The user turns this piece to choose spray, stream or off on a hand sprayer. Distances in mm, forward from the sprayer's front plate, all on one axis.

- It is held, free to turn, by a round rim, Ø14.7, whose rear edge starts at 1.8 with Ø14.1 and slopes outward at 45°.
- Behind the rim a fixed rib, 14.3 × 1.8, can click it into place every quarter turn.
- Nose: Ø13.4 outside, ending at 13; seal bore Ø11 from 9.1.
- Fixed post: Ø6, eased to Ø5.8 over its last 1.2, flat end at 14, with a swirl chamber Ø3. Six ports, 0.8 wide and 60° apart, run from 11 to 14; alternate ports give spray and stream. Two lie in line with the rib, which stands upright: the upper gives spray, the lower stream.
- Feed three ports at a time; shut all six at the quarter turns between.
- Pressure: 5 bar at most, 48 N of thrust.
- Turning: a wet pinch, 0.5 N m at most.
- Cleaner, 5 to 40 °C.
- Yearly quantity: 5 million.

Wet fingers need corners, so the cap is a 17.5 mm square, 15 mm long. It is injection moulded in PP, which lets the snap bead and the seal lip strip off the core. The pins that core the corners must draw out first, or they keep the bead from spreading the 0.35 mm a side that it needs.

The bead reaches in to 14.1 mm behind the rim, with a 45° catch. The thrust bears on about π × 14.4 × 0.3 = 14 mm², or 3.5 MPa. Four notches in the bead meet the rib, which clicks by 0.1 mm.

Two separate rings do the sealing. A lip thinned to 0.3 mm stands 0.08 mm a side over the 11 mm bore and keeps liquid in. Inside it, a 0.7 mm sleeve grips the post with 0.05 mm a side, and pressure pushes it tighter. Three slots in the sleeve feed every second port. They stop 2 mm short of the end face, so a little end play opens no leak.

The orifice is 0.6 mm wide and 0.6 mm long, so its pin is short. Holes in the corners avoid thick sections. Turning torque needs testing.

Plain sides would look alike at every quarter turn, and nothing would show which setting is chosen. So the sides bear the words SPRAY, OFF, STREAM and OFF in turn, 2.5 mm high and raised 0.2 mm, and the upper side names the setting to a user behind the sprayer. The letters are narrow: STREAM takes 13.3 mm of the 14.5 mm between the rounded corners. The mould needs four slides to form them, one to a side.

The model, in CadQuery:

```python
"""Nozzle cap. Z runs forward from its rear edge, which lies 0.2 mm ahead of the front plate; +X is up at spray."""

from math import radians, tan
import cadquery as cq

WALL, LAND, ROOT = 1.2, 0.6, 0.4  # mouldings: wall, narrow flats, inside corners
DRAFT, CORE_DRAFT = 1, 0.6  # of rings, slots and corner holes; of the outside
PLAY = 0.2
TIGHT = 0.05
LIP_T, LIP_EDGE, LIP_LAND, LIP_FLARE = 0.7, 0.3, 0.05, 1  # sealing lips: root, edge, the edge's land, flared length
LIP_CLEAR = 0.08  # between a lip's root and its bore
BEAD = 0.3  # snap beads; their catches slope at 45 degrees, so that they strip from the mould
SEAL_R = 5.5  # the nose's seal bore, in which the cap's lip runs
SNAP_R, SNAP_S = 7.35, 1.8  # rim on which the cap turns
CAP_W, CAP_L, CAP_CORNER, CAP_ROUND = 17.5, 15, 1.5, 0.5
ORIFICE_D, DISH_R, SLEEVE_L, SLEEVE_T, CAP_SQUEEZE = 0.6, 1.5, 4.4, 0.7, 0.08
DETENT = 0.1
NOTCH_R = 1
POSITIONS = 4
CORNER_HOLE_R, CORNER_HOLE_AT = 1.1, 9.4
POST_R = 3
FEEDS = 3
FEED_W = 0.8
FEED_LAND = 2
LETTER_W, LETTER_H, LETTER_PITCH, LETTER_PROUD, STROKE = 1.8, 2.5, 2.3, 0.2, 0.35  # raised words
# each letter's strokes run between the keys of a number pad, with 7 8 9 at the top
LETTERS = {"A": "1793 46", "E": "9713 46", "F": "179 46", "M": "1793 85", "O": "17931", "P": "17964", "R": "17964 53",
           "S": "974631", "T": "79 82", "Y": "7469 52"}


def taper(length, angle=DRAFT):
    return length * tan(radians(angle))


def turned(*points):
    """A sketch of (radius, height) or (radius, height, fillet), revolved about the Z axis."""
    outline = cq.Sketch().polygon([point[:2] for point in (*points, points[0])])
    for radius, height, *corner in points:
        if corner:
            nearest = cq.selectors.NearestToPointSelector((radius, height, 0))
            outline = outline.reset().vertices(nearest).fillet(*corner)
    return cq.Workplane("XZ").placeSketch(outline.reset()).revolve(360, (0, 0, 0), (0, 1, 0))


def lip(bore, squeeze, root, tip, *corner):
    """A sealing lip, from the inside of its root round to the outside. Only its flared, thinned edge meets the bore."""
    way, edge, back = (1 if tip > root else -1), bore + squeeze, bore - LIP_CLEAR
    knee = tip - way * LIP_FLARE
    rise = taper(abs(knee - root))
    return [(back - LIP_T, root), (back - LIP_T + rise, knee), (edge - LIP_EDGE, tip), (edge, tip), (edge, tip - way * LIP_LAND),
            (back + rise, knee), (back, root, *corner)]


def word(text):
    """Raised letters on the side that is up at spray, to be read from behind."""
    inside = CAP_W / 2 - taper(CAP_L / 2, CORE_DRAFT) - ROOT
    letters = cq.Workplane("XY")
    for i, letter in enumerate(text):
        middle = (i - (len(text) - 1) / 2) * LETTER_PITCH
        for path in LETTERS[letter].split():
            keys = [cq.Vector(inside, middle + ((key - 1) % 3 - 1) * (LETTER_W - STROKE) / 2,
                              CAP_L / 2 + ((key - 1) // 3 - 1) * (LETTER_H - STROKE) / 2) for key in map(int, path)]
            for a, b in zip(keys, keys[1:]):
                way = b - a
                length = way.Length + (STROKE if 0 in (way.y, way.z) else 0)  # strokes fill their corners, but for the R's sloping leg
                plane = cq.Plane(origin=(a + b).multiply(0.5), xDir=way, normal=(1, 0, 0))
                letters = letters.union(cq.Workplane(plane).rect(length, STROKE).extrude(ROOT + LETTER_PROUD))
    return letters


face, catch, bore = CAP_L - WALL, SNAP_S - PLAY, POST_R - TIGHT
tip, bead, hollow = face - SLEEVE_L, SNAP_R - BEAD, SNAP_R + PLAY / 4

cap = (
    cq.Workplane("XY")
    .placeSketch(cq.Sketch().rect(CAP_W, CAP_W).vertices().fillet(CAP_CORNER).reset())
    .extrude(CAP_L, taper=CORE_DRAFT)
    .faces(">Z").edges().fillet(CAP_ROUND)
)
cap = cap.cut(turned(
    (0, 0), (SNAP_R + PLAY / 2, 0), (bead, catch - LAND), (bead, catch), (hollow, catch + hollow - bead),  # snap bead
    (SNAP_R - PLAY, face, ROOT),
    *lip(SEAL_R, CAP_SQUEEZE, face, tip, ROOT)[::-1],  # seals in the nose
    (ORIFICE_D / 2, face), (ORIFICE_D / 2, face + LAND), (DISH_R, CAP_L), (0, CAP_L),
))

# shut-off sleeve: it stands free of the lip, and the liquid presses it onto the fixed post
sleeve = turned((bore, face), (bore, tip + LAND), (bore + PLAY, tip), (bore + SLEEVE_T, tip), (bore + SLEEVE_T + taper(SLEEVE_L), face))
# feed slots: they stop short, so end play can't leak
feed_top, feed_flare = face - FEED_LAND, FEED_W / 2 + taper(SLEEVE_L)
feed = (
    cq.Workplane("YZ", origin=(POST_R / 2, 0, 0))
    .polyline([(-FEED_W / 2, feed_top), (-feed_flare, feed_top - SLEEVE_L), (feed_flare, feed_top - SLEEVE_L), (FEED_W / 2, feed_top)])
    .close()
    .extrude(POST_R)
)
for i in range(FEEDS):
    sleeve = sleeve.cut(feed.rotate((0, 0, 0), (0, 0, 1), i * 360 / FEEDS))
cap = cap.union(sleeve)

# detent notches in the bead
cap = cap.cut(
    cq.Workplane("XY")
    .polarArray(bead + DETENT + PLAY / 4 - NOTCH_R, 0, 360, POSITIONS)
    .circle(NOTCH_R)
    .extrude(catch + BEAD)
)
# cored corners
cap = cap.cut(
    cq.Workplane("XY")
    .polarArray(CORNER_HOLE_AT, 45, 360, 4)
    .circle(CORNER_HOLE_R)
    .extrude(face, taper=DRAFT)
)

# the upper side names the setting
for i, setting in enumerate(("SPRAY", "OFF", "STREAM", "OFF")):
    cap = cap.union(word(setting).rotate((0, 0, 0), (0, 0, 1), i * 90))

result = cap
```
